- A push button on a camera board sits too deep in its case for a finger. This piece carries the push.
- Heights are from the top of the released button, z = 0. The button is 3.5 mm across, travels 0.25 mm and springs back by itself.
- The case wall above it runs from z = 2.4 to 4.8 mm, with a 5.4 mm round hole in line with the button.
- Below the wall there is room for 14 mm diameter round the axis.
- It goes in from inside the case before the camera, and must not fall out in any position.
- It may stand up to 3 mm above the case.
- Fingertip force only, indoors; 500 a year.

The piece has to slide in the hole, stay in the case and still be felt when pressed. A 5 mm stem leaves 0.2 mm all round in the 5.4 mm hole.

A 7 mm flange at the foot can't pass the hole, so the button below and the wall above keep the piece captive. The flange is 2.0 mm high and stops 0.4 mm under the wall, so the wall never holds the button down. It also covers the whole 3.5 mm button.

Overall length is 6.0 mm. The stem stands 1.2 mm above the case at rest and 0.95 mm when the button bottoms, so a fingertip can work it to the end of its travel.

It is ABS, printed standing on its flange in 0.1 mm layers. The stem is then round and needs no support, and the push only compresses the layers. Chamfers of 0.6 mm ease the top into the hole and take the sharp edge off the foot.

CAD program (CadQuery, mm):

```python
"""Teach plunger. It stands on the teach button, and its flange keeps it in the case"""

import cadquery as cq

LEAD_IN = 0.3  # half the chamfer at the top and the foot
CASE_H = 60
CASE_WALL = 2.4
EYE_R = 4.8
CASE_TOP = CASE_H - EYE_R
BOARD_H = 51
BOARD_BOTTOM = -2.5
BOARD_TOP = BOARD_BOTTOM + BOARD_H
BUTTON_OUT = 1.9
PLUNGER_D = 5
PLUNGER_FLANGE_D = 7
PLUNGER_PLAY = 0.4
PLUNGER_PROUD = 1.2
PLUNGER_FOOT = BOARD_TOP + BUTTON_OUT

plunger = (
    cq.Workplane("XY")
    .circle(PLUNGER_FLANGE_D / 2)
    .extrude(CASE_TOP - CASE_WALL - PLUNGER_PLAY - PLUNGER_FOOT)
    .union(
        cq.Workplane("XY")
        .circle(PLUNGER_D / 2)
        .extrude(CASE_TOP + PLUNGER_PROUD - PLUNGER_FOOT)
    )
    .faces("<Z or >Z")
    .edges()
    .chamfer(2 * LEAD_IN)
)

result = plunger
```
